The neck joins a robot's forearm to its tilting wrist. Datum: where the tilt axis y crosses the forearm axis x.

- Forearm face at x = 165: 113 square, spigot 55 × 4, eight 9 mm holes at y, z = (±33, ±47) and (±47, ±33). 6 mm dowels, 6 proud, at z = ±44.
- Ball bearing, 55 outside, seated at x = 55. A 52 mm bevel gear enters through its seat and works from x = 27 to 55. Its 74 mm mate turns about y inside the neck, from y = 17 to 36.
- Reducer at y = 38: 116 across, twelve M6 screws on a 94 circle at 22.5, 45 and 67.5° in each quadrant.
- Opposite, from y = -46 inward: a 38 × 47 × 7 seal, then a 35 × 47 × 7 bearing that ends at y = -27.
- The wrist swings ±125°. Its hollow is 94 across, widening to 130 for y above 17, and its flanks come within 35.5 of the x axis. Its arms pass the neck at y = 42 and y = -48. Through the first, 78 from the y axis, a 6 mm zeroing pin enters the neck with the wrist bent 51.4°.
- Torque about y: 230 N m rated, 610 peak.
- Grease inside; 200 a year.

The swinging wrist leaves 35.5 mm beside the neck, so the neck's radius is 34 mm. The bearing's 55 mm bore then leaves a 6.5 mm wall. From the peak torque alone that section sees 610,000 / 17,660 = 35 MPa before any notch, which A356 can carry. A 6.5 mm blend eases the notch where the neck runs into its head. The ribs at y = ±39 lie on the neutral axis of this bending and add under 1% against it. They stiffen the neck sideways only, and the one at y = 39 gives depth for the zeroing pin's hole.

The head is 90 mm across and widens to a 126 mm flange for the reducer, with 2 mm to spare in the wrist's hollow. A 43 mm shoulder backs the small bearing's outer ring.

The shape is hollow in two crossing directions, so it is sand cast with cores, then bored in three set-ups. The 17 mm square flange is tapped right through for M8. A reamed hole and a slot take the dowels.

CAD program (FreeCAD, mm):

```python
"""Wrist neck."""

import math
import FreeCAD as App
import Part
from FreeCAD import Vector


def side(y):
    """Seen from -y: (x, z)."""
    return App.Placement(Vector(0, y, 0), App.Rotation(Vector(1, 0, 0), 90))


def far(y):
    """Seen from +y: (-x, z)."""
    return App.Placement(Vector(0, y, 0), App.Rotation(Vector(0, 1, 1), 180))


def rear(x):
    """Seen from +x, the forearm's side: (y, z)."""
    return App.Placement(Vector(x, 0, 0), App.Rotation(Vector(1, 1, 1), 120))


def at(plane, u, v, turn=0):
    """The plane with its origin moved to (u, v), and turned about its normal."""
    return plane * App.Placement(Vector(u, v, 0), App.Rotation(Vector(0, 0, 1), turn))


def polar(r, angle):
    return r * math.cos(math.radians(angle)), r * math.sin(math.radians(angle))


def fourfold(u, v):
    return [(u, v), (-u, v), (-u, -v), (u, -v)]


def box(u0, u1, v0, v1, r=0):
    """The corners (u, v, radius) of a rectangle."""
    return [(u0, v0, r), (u1, v0, r), (u1, v1, r), (u0, v1, r)]


LEAD = 0.5  # lead-in chamfer of bores, spigots and shaft ends
RING_TIGHT = 0.02
SLOT_SLIP, SLOT_RUN = 0.04, 1  # a dowel's play across its slot, and its room toward each end

J5_CIRCLE = 78
J5_CARRIER = 58
WRIST_REAR = 165
WRIST_SQUARE = box(-56.5, 56.5, -56.5, 56.5, 24)
WRIST_THICKNESS = 17
WRIST_SPOTS = fourfold(33, 47) + fourfold(47, 33)
CARRIER_SPOTS = [p for a in (22.5, 45, 67.5) for p in fourfold(*polar(47, a))]
DOWEL, DOWEL_DEPTH, DOWEL_R = 6, 7, 44
NECK_R, NECK_FLANGE_X, HEAD_R, HEAD_Y = 34, WRIST_REAR - WRIST_THICKNESS, 45, (-46, 38)
NECK_BLEND = 6.5
NECK_HEAD = [(0, HEAD_Y[0]), (33, HEAD_Y[0]), (HEAD_R, HEAD_Y[0] + 8, 6), (HEAD_R, 20, 8), (63, 27, 2), (63, HEAD_Y[1] + 3), (0, HEAD_Y[1] + 3)]
NECK = [(0, 10), (NECK_R, 10), (NECK_R, 134, 22), (50, NECK_FLANGE_X + 1), (0, NECK_FLANGE_X + 1)]
NECK_ROOM = [(0, HEAD_Y[0] - 5), (21.5, HEAD_Y[0] - 5), (21.5, -23), (39, -23, 8), (39, HEAD_Y[1] + 10), (0, HEAD_Y[1] + 10)]
NECK_BEARING_X, NECK_RIB_Y = 55, 39
PINION_TIP, PINION_FRONT = 26, 27
SHOULDER_DEPTH = 4  # of the neck's bearing; the pinion goes in through it


def outline(corners):
    """A sketch through corners (u, v) or (u, v, radius)."""
    arcs = []
    for a, b, c in zip(corners[-1:] + corners[:-1], corners, corners[1:] + corners[:1]):
        p, r = Vector(b[0], b[1], 0), b[2] if len(b) > 2 else 0
        if not r:
            arcs.append([p])
            continue
        u = (Vector(a[0], a[1], 0) - p).normalize()
        v = (Vector(c[0], c[1], 0) - p).normalize()
        half = math.acos(max(-1, u.dot(v))) / 2
        reach = r / math.tan(half)
        arcs.append([p + u * reach, p + (u + v).normalize() * (r / math.sin(half) - r), p + v * reach])
    return joined(arcs)


def joined(arcs):
    """The face inside points and three-point arcs, with straight lines between them."""
    edges = []
    for arc, following in zip(arcs, arcs[1:] + arcs[:1]):
        if len(arc) == 3:
            edges.append(Part.Arc(*arc).toShape())
        if (following[0] - arc[-1]).Length > 1e-6:
            edges.append(Part.makeLine(arc[-1], following[0]))
    return Part.Face(Part.Wire(edges))


def disc(r):
    return Part.Face(Part.Wire(Part.makeCircle(r)))


def slot(length, width):
    r = width / 2
    u = length / 2 - r
    return joined([[Vector(-u, r, 0), Vector(-u - r, 0, 0), Vector(-u, -r, 0)],
                   [Vector(u, -r, 0), Vector(u + r, 0, 0), Vector(u, r, 0)]])


def slab(plane, sketch, length, top=0, bottom=0):
    """A sketch extruded along the plane's normal, with its far and near edges rounded."""
    body = sketch.extrude(Vector(0, 0, length))
    for r, z in ((top, length), (bottom, 0)):
        if r:
            body = body.makeFillet(r, [e for e in body.Edges if abs(e.CenterOfMass.z - z) < 0.01])
    return body.transformed(plane.toMatrix())


def turned(plane, profile):
    """A profile of corners (radius, height) or (radius, height, rounding) revolved about the plane's normal."""
    face = outline(profile).transformed(side(0).toMatrix())
    body = face.revolve(Vector(0, 0, 0), Vector(0, 0, 1), 360)
    return body.transformed(plane.toMatrix())


def seam(part, *pieces):
    """The edges along which the pieces of a part meet."""
    old = Part.makeCompound([e for piece in pieces for e in piece.Edges])
    edges = []
    for e in part.Edges:
        spot = e.valueAt(e.FirstParameter + 0.4 * (e.LastParameter - e.FirstParameter))
        if old.distToShape(Part.Vertex(spot))[0] > 1e-3:
            edges.append(e)
    return edges


def drill(plane, spots, d, depth, core=0, deep=0):
    """Holes that go down from a plane, each with a narrower core that goes deeper if it has one."""
    profile = [(0, 0), (d / 2, 0), (d / 2, -depth), (0, -depth)]
    if core:
        profile[-1:] = [(core / 2, -depth), (core / 2, -deep), (0, -deep)]
    return [turned(at(plane, *spot), profile) for spot in spots]


def bore(plane, d, depth, lead=LEAD):
    """A bore with a lead-in that goes down from a plane."""
    r = d / 2
    profile = [(0, 0), (r + lead, 0)]
    if lead:
        profile.append((r, -lead))
    return turned(plane, profile + [(r, -depth), (0, -depth)])


stem = turned(rear(0), NECK)
head = turned(far(0), NECK_HEAD)
neck = stem.fuse(head).removeSplitter()
neck = neck.makeFillet(NECK_BLEND, seam(neck, stem, head))

# a rib on each side, the one at y = -39 grooved
rib = slab(at(side(NECK_RIB_Y), 84, 0), slot(50, 18), 2 * NECK_RIB_Y, top=4, bottom=4)
ribbed = neck.fuse(rib).removeSplitter()
neck = ribbed.makeFillet(2.5, seam(ribbed, neck, rib))
neck = neck.cut(slab(at(side(3 - NECK_RIB_Y), 86, 0), slot(32, 6), 5))
flange = slab(rear(NECK_FLANGE_X), outline(WRIST_SQUARE), WRIST_REAR - NECK_FLANGE_X, bottom=3)
neck = neck.fuse(flange).removeSplitter()

for tool in (
    turned(far(0), NECK_ROOM),
    slab(rear(PINION_FRONT), disc(PINION_TIP + 1.2), NECK_BEARING_X - SHOULDER_DEPTH - PINION_FRONT, bottom=3),
    bore(rear(NECK_BEARING_X), 2 * PINION_TIP + 0.4, SHOULDER_DEPTH + 0.5, 0),
    bore(rear(WRIST_REAR), 55, WRIST_REAR - NECK_BEARING_X),
    bore(far(HEAD_Y[1] + 3), 2 * J5_CARRIER, 3),
    bore(side(HEAD_Y[0]), 47 - RING_TIGHT, 19),
):
    neck = neck.cut(tool)
neck = neck.removeSplitter()

holes = drill(rear(WRIST_REAR), WRIST_SPOTS, 8, WRIST_THICKNESS)
holes += drill(far(HEAD_Y[1]), CARRIER_SPOTS, 6, 12, 5, 14)
holes += drill(far(NECK_RIB_Y), [(-J5_CIRCLE, 0)], 6, 6, 5.8, 7)  # for the zeroing pin, in the rib at y = 39
holes += drill(rear(WRIST_REAR), [(0, -DOWEL_R)], DOWEL, DOWEL_DEPTH, DOWEL - 0.2, DOWEL_DEPTH + 1)
for hole in holes:
    neck = neck.cut(hole)

# the slot for the dowel that clocks the forearm, in line with the other dowel
neck = neck.cut(slab(at(rear(WRIST_REAR - DOWEL_DEPTH), 0, DOWEL_R, 90), slot(DOWEL + 2 * SLOT_RUN, DOWEL + SLOT_SLIP), DOWEL_DEPTH))
neck = neck.removeSplitter()
rim = [e for e in neck.Edges
       if abs(e.CenterOfMass.x - WRIST_REAR) < 0.01 and math.hypot(e.CenterOfMass.y, e.CenterOfMass.z - DOWEL_R) < 5]
neck = neck.makeChamfer(LEAD, rim)

result = neck
Part.show(result)
```
